A robot's tool is turned through two belt stages, and this is the large wheel of the first. Heights are from the lower side of its toothed rim.

- Belt: 3GT profile, 6 mm wide, 228 mm long, from an 18-tooth flanged pulley 51.5 mm away. The stage must reduce by 3.33:1. The belt is slid on from the side.
- Shaft: Ø8.008 seat with a 2 mm key, 12 mm long, standing 0.8 mm proud.
- Above: a ball bearing's inner ring at height 14, Ø12.5 outside. On the way the wheel's hub passes a Ø18 hole.
- Below: the next pulley ends at height −1.
- Four M3 screws on Ø30, above the wheel, are put in and tightened from below with the wheel in place. Their heads are Ø5.5.
- Torque 1 Nm at most, reversing; about 1,330 rpm.
- 24 a year.

18 teeth times 3.33 makes 60, and with 60 teeth the 228 mm belt closes at the given centre distance. The rim is 7 mm wide for the 6 mm belt and has no flanges, so the belt can slide on; the small pulley guides it.

Reversing torque must not find any play. The bore is reamed to 7.98 mm and pressed onto the shaft, with the key as a safeguard. At 1 Nm the key carries 250 N, some 31 MPa on its flank.

The Ø16 hub rises to the bearing and narrows to Ø12 for its last millimetre, so it touches only the inner ring. Below, it stops at −0.7 and leaves 0.3 mm to the next pulley.

Four Ø14 holes let the screws and their key through. They sit on Ø33, because on Ø30 they would cut right up to the hub. The wheel is turned from 6061, the teeth and holes are milled, and the keyway is broached.

The model, in FreeCAD:

```python
"""Countershaft pulley."""

import math
import FreeCAD as App
import Part
from FreeCAD import Vector

SMALL_LEAD = 0.3
PRESS = 0.02
ORIGIN, AXIS = Vector(0, 0, 0), Vector(0, 0, 1)


def ring(pcd, count, start=0.0):
    """Evenly spaced places on a bolt circle."""
    turns = [math.radians(start + 360 * k / count) for k in range(count)]
    return [(pcd / 2 * math.cos(t), pcd / 2 * math.sin(t)) for t in turns]


BEARING_BORE = 8
DECK_UNDER = 39
BOSS_BEARING_SINK = 2
BELT_PITCH = 3
PITCH_LINE = 0.38
TOOTH_DEPTH, TOOTH_ROOT, TOOTH_FLANK, TOOTH_OFFSET, TOOTH_TIP = 1.14, 0.85, 1.52, 0.61, 0.25  # the 3GT groove and its radii
FIRST_TEETH = (18, 60)
PULLEY_W = 7
PINION_FLANGE = 1
UPPER_BELT = 23
WHEEL_HUB_D, WHEEL_NOSE_D, WHEEL_PLAY = 16, 12, 0.3  # the play above the next pulley lets the shaft's clip in under that pulley at any tolerance
KEY = 2
KEY_SEAT = 1.2
LOWER_BEARING = DECK_UNDER - BOSS_BEARING_SINK
WHEEL_FOOT = WHEEL_PLAY - PINION_FLANGE


def tip_radius(teeth):
    return teeth * BELT_PITCH / (2 * math.pi) - PITCH_LINE


def arc(centre, start, end):
    """The shorter arc about a centre between two points."""
    middle = (start - centre) + (end - centre)
    middle.normalize()
    return Part.Arc(start, centre + middle * (start - centre).Length, end).toShape()


def flip(p):
    return Vector(p.x, -p.y, p.z)


def toothed(teeth):
    """The plan of the teeth, with a 3GT groove on +x and rounded tips."""
    tip = tip_radius(teeth)
    lean = math.acos(TOOTH_OFFSET / (TOOTH_FLANK - TOOTH_ROOT))
    out = Vector(-math.sin(lean), math.cos(lean), 0)
    root = Vector(tip + TOOTH_ROOT - TOOTH_DEPTH, 0, 0)
    flank = root + out * (TOOTH_ROOT - TOOTH_FLANK)
    root_end = root + out * TOOTH_ROOT

    # the tip rounding touches the tip circle from inside and the flank from outside
    a, b, d = tip - TOOTH_TIP, TOOTH_FLANK + TOOTH_TIP, flank.Length
    turn = math.atan2(flank.y, flank.x) + math.acos((a * a + d * d - b * b) / (2 * a * d))
    rounding = Vector(a * math.cos(turn), a * math.sin(turn), 0)
    flank_end = flank + (rounding - flank) * (TOOTH_FLANK / b)
    tip_start = rounding * (tip / a)
    tip_end = App.Rotation(AXIS, 360 / teeth).multVec(flip(tip_start))

    tooth = [
        arc(flip(rounding), flip(tip_start), flip(flank_end)),
        arc(flip(flank), flip(flank_end), flip(root_end)),
        arc(root, flip(root_end), root_end),
        arc(flank, root_end, flank_end),
        arc(rounding, flank_end, tip_start),
        arc(ORIGIN, tip_start, tip_end),
    ]
    edges = [e.rotated(ORIGIN, AXIS, 360 * k / teeth) for k in range(teeth) for e in tooth]
    return Part.Face(Part.Wire(edges))


WHEEL_TOP, WHEEL_HOLES, WHEEL_HOLE = LOWER_BEARING - UPPER_BELT, ring(33, 4, 45), 14  # the holes let the four screws above the wheel through
WHEEL_BORE = BEARING_BORE - PRESS


def wheel_section():
    """The section of the wheel; its rim chamfers run on 1 mm past the chamfer's foot, beyond the tooth tips."""
    bore, hub, nose = WHEEL_BORE / 2, WHEEL_HUB_D / 2, WHEEL_NOSE_D / 2
    rim = tip_radius(FIRST_TEETH[1]) - SMALL_LEAD
    outline = [
        (bore, WHEEL_FOOT + SMALL_LEAD), (bore + SMALL_LEAD, WHEEL_FOOT),
        (hub, WHEEL_FOOT), (hub, 0),
        (rim, 0), (rim + 1, 1), (rim + 1, PULLEY_W - 1), (rim, PULLEY_W),
        (hub, PULLEY_W), (hub, WHEEL_TOP - 1),
        (nose, WHEEL_TOP - 1), (nose, WHEEL_TOP),
        (bore + SMALL_LEAD, WHEEL_TOP), (bore, WHEEL_TOP - SMALL_LEAD),
    ]
    points = [Vector(r, 0, z) for r, z in outline]
    return Part.Face(Part.makePolygon(points + points[:1]))


KEYWAY_TO = BEARING_BORE / 2 - KEY_SEAT + KEY + 0.2

wheel = wheel_section().revolve(ORIGIN, AXIS, 360)
teeth = toothed(FIRST_TEETH[1]).extrude(Vector(0, 0, WHEEL_TOP - WHEEL_FOOT + 2))
teeth.translate(Vector(0, 0, WHEEL_FOOT - 1))
part = wheel.common(teeth)

holes = [Part.makeCylinder(WHEEL_HOLE / 2, PULLEY_W, Vector(x, y, 0)) for x, y in WHEEL_HOLES]
keyway = Part.makeBox(KEYWAY_TO, KEY, WHEEL_TOP - WHEEL_FOOT, Vector(0, -KEY / 2, WHEEL_FOOT))
part = part.cut(holes + [keyway])

result = part
Part.show(result)
```
